A water-cooled oil diffusion pump needs a skirt round the heater space under its boiler; the 28 kg pump stands on it when off its valve. With heights from that base and angles anticlockwise from above, it meets the 228 mm body above at 42 mm, encloses a 222 mm bottom cover, and is crossed by two ceramic 15 mm terminal collars at 270°, 16 mm either side of centre and 17 mm up; a 16 mm drain neck at 90°, 17 mm up; two 10 mm water tubes at 90 ± 17.5°, 30 mm up and about 40° off the radius; and, at 135°, a 16 x 5 mm strap just under the joint and a 16 mm lead duct 17 mm up. Drain, tubes and strap are already in place when the skirt comes up from below, it carries the terminal hood and brackets, and 300 are needed a year.

Every opening in this wall can be cut in the flat, so I laser-cut a 2 mm strip of 304 stainless, roll it to 228 mm outside and weld the seam. The 224 mm bore clears the bottom cover by 1 mm a side.

The skirt has to pass parts that already stick out, so the drain, tube and strap openings are slots, open at the top edge. The drain slot is 16.4 mm wide, a close fit for welding to the neck. The tubes cross obliquely and take up about 15 mm of wall, so their slots are 18 mm wide. The lead duct goes in later, through a plain 16.4 mm hole.

Each terminal has a 30 x 26 mm window, which leaves at least 5.5 mm between collar and skirt.

Load does not set the thickness. At the most cut-away height about 1,190 mm² remains, and 275 N on that is 0.2 MPa.

The part in build123d (millimetres):

```python
"""Skirt."""

from build123d import *

UP = (Align.CENTER, Align.CENTER, Align.MIN)
GAP = 0.1  # a side, where pieces are welded or brazed
BODY_R = 114
SEAM_Z = 42
SKIRT_T = 2
PIPE_D = 10
QUICK_DROP = 7
QUICK_SLOT, QUICK_SLOT_ANGLE = 18, 17.5  # where each water tube leaves the skirt
QUICK_Z = SEAM_Z - PIPE_D / 2 - GAP - QUICK_DROP
DRAIN_ANGLE = 90
DRAIN_Z = 17
DRAIN_SLOT = 16.4
OPENING_W, OPENING_H, OPENING_ANGLE, OPENING_Z = 30, 26, 8.5, 4
BOX_ANGLE = 135
STRAP_SLOT_W = 20
STRAP_SLOT_H = 7
DUCT_Z = 17
DUCT_HOLE = 16.4


def radial(angle, r, z):
    """A place round the pump's axis, with its z outward and its y up."""
    return Rot(0, 0, angle + 90) * Pos(0, -r, z) * Rot(90, 0, 0)


with BuildPart() as part:
    Cylinder(BODY_R, SEAM_Z, align=UP)
    Hole(BODY_R - SKIRT_T)
    for side in (-1, 1):
        with BuildSketch(radial(-90 + side * OPENING_ANGLE, BODY_R, OPENING_Z)):
            Rectangle(OPENING_W, OPENING_H, align=UP[1:])
        extrude(amount=-2 * SKIRT_T, mode=Mode.SUBTRACT)
        with BuildSketch(radial(90 + side * QUICK_SLOT_ANGLE, BODY_R, SEAM_Z)):
            SlotCenterToCenter(2 * (SEAM_Z - QUICK_Z), QUICK_SLOT, rotation=90)
        extrude(amount=-2 * SKIRT_T, mode=Mode.SUBTRACT)
    with BuildSketch(radial(DRAIN_ANGLE, BODY_R, SEAM_Z)):
        SlotCenterToCenter(2 * (SEAM_Z - DRAIN_Z), DRAIN_SLOT, rotation=90)
    with BuildSketch(radial(BOX_ANGLE, BODY_R, SEAM_Z)):
        Rectangle(STRAP_SLOT_W, 2 * STRAP_SLOT_H)
    extrude(amount=-2 * SKIRT_T, mode=Mode.SUBTRACT)
    with Locations(radial(BOX_ANGLE, BODY_R, DUCT_Z)):
        Hole(DUCT_HOLE / 2, 2 * SKIRT_T)

result = part.part
```
